- Closes the underside of a chip conveyor's 60° incline and of the level neck above it, so that coolant and fines run back to the trough.
- Datum: x from the conveyor's tail end, z from the shop floor.
- The trough floor, 3 mm thick, ends at x = 2840 with its underside at z = 8.
- The side walls stand 362 mm apart inside. Their lower edges run level to x = 2893, climb at 60° to x = 3521, z = 1097, then run level to x = 3790, where the chips drop into a bin.
- Returning cleats pass 7.3 mm inside the sloping edges. A jammed nest may be dragged along with 3.3 kN.
- At x = 3790 a rubber flap needs a seat for four M6 screws at z = 1115, 45 and 135 mm either side of the centreline.
- Water-based coolant stands 77 mm deep either side of the foot.
- 150 a year.

The floor has to follow three changes of direction and stay tight at the foot, where coolant stands 77 mm deep. One S235 sheet, laser cut and folded, does this without a seam at any bend. It is 362 mm wide, fits between the walls and is welded to them, then painted.

The sheet is 3 mm thick, like the trough floor it butts against. With its underside flush with the walls' edges, that leaves 7.3 − 3 = 4.3 mm under the cleats, so they sweep the slope without touching it. The joint with the trough floor lies on the flat, 53 mm before the first bend, where two straight edges meet.

At the neck's end the sheet turns up 28 mm. This lip keeps coolant on the level neck from running into the bin, and it is the flap's seat: four 6.6 mm holes take the M6 screws.

The model, in build123d:

```python
"""Incline floor."""

import math
from build123d import *

HALF = 184
SHEET = 3
INSIDE = HALF - SHEET
BASE = 8  # height of the trough floor's underside
ANGLE = 60
SIN, COS = math.sin(math.radians(ANGLE)), math.cos(math.radians(ANGLE))
FOOT_X = 2888  # where the line of the incline's underside, carried on down, meets the shop floor
NECK_X, NECK_Z, LIP_H = 3790, 1097, 28
SEAM_S = NECK_Z / SIN
FLOOR_JOINT_X = 2840
CLEAR_M6 = 6.6
FLAP_YS = (-135, -45, 45, 135)
FLAP_SCREW_Z = NECK_Z + 18
TO_HEAD = Rot(0, 90, 0)


def slope(s, n):
    """x and z of a point of the incline."""
    return FOOT_X + s * COS - n * SIN, s * SIN + n * COS


def level(n, z):
    """The point at height z that lies n inside the incline's underside."""
    return slope((z - n * COS) / SIN, n)


def folded(points, t, radii=None):
    """The section of a bent strip. Its metal lies to the left of the line through points; the inner radii are t unless given."""
    points = [Vector(p) for p in points]
    ways = [(b - a).normalized() for a, b in zip(points, points[1:])]
    lefts = [Vector(-w.Y, w.X) for w in ways]
    back = [p + (a + b) * (t / (1 + a.dot(b))) for p, a, b in zip(points, lefts[:1] + lefts, lefts + lefts[-1:])]
    turns_left = [a.cross(b).Z > 0 for a, b in zip(ways, ways[1:])]
    radii = radii or [t] * len(turns_left)
    with BuildSketch() as section:
        with BuildLine():
            FilletPolyline(*points, radius=[r + t * left for r, left in zip(radii, turns_left)])
            FilletPolyline(*back, radius=[r + t * (not left) for r, left in zip(radii, turns_left)])
            Line(points[0], back[0])
            Line(points[-1], back[-1])
        make_face()
    return section.sketch


def across(section, width=2 * INSIDE):
    with BuildPart() as piece:
        with BuildSketch(Plane.XZ):
            add(section)
        extrude(amount=width / 2, both=True)
    return piece.part


with BuildPart() as floor:
    add(across(folded([(FLOOR_JOINT_X, BASE), level(0, BASE), slope(SEAM_S, 0), (NECK_X, NECK_Z), (NECK_X, NECK_Z + LIP_H)], SHEET)))
    with Locations(*[Pos(NECK_X, y, FLAP_SCREW_Z) * TO_HEAD for y in FLAP_YS]):
        Hole(CLEAR_M6 / 2, SHEET)

result = floor.part
```
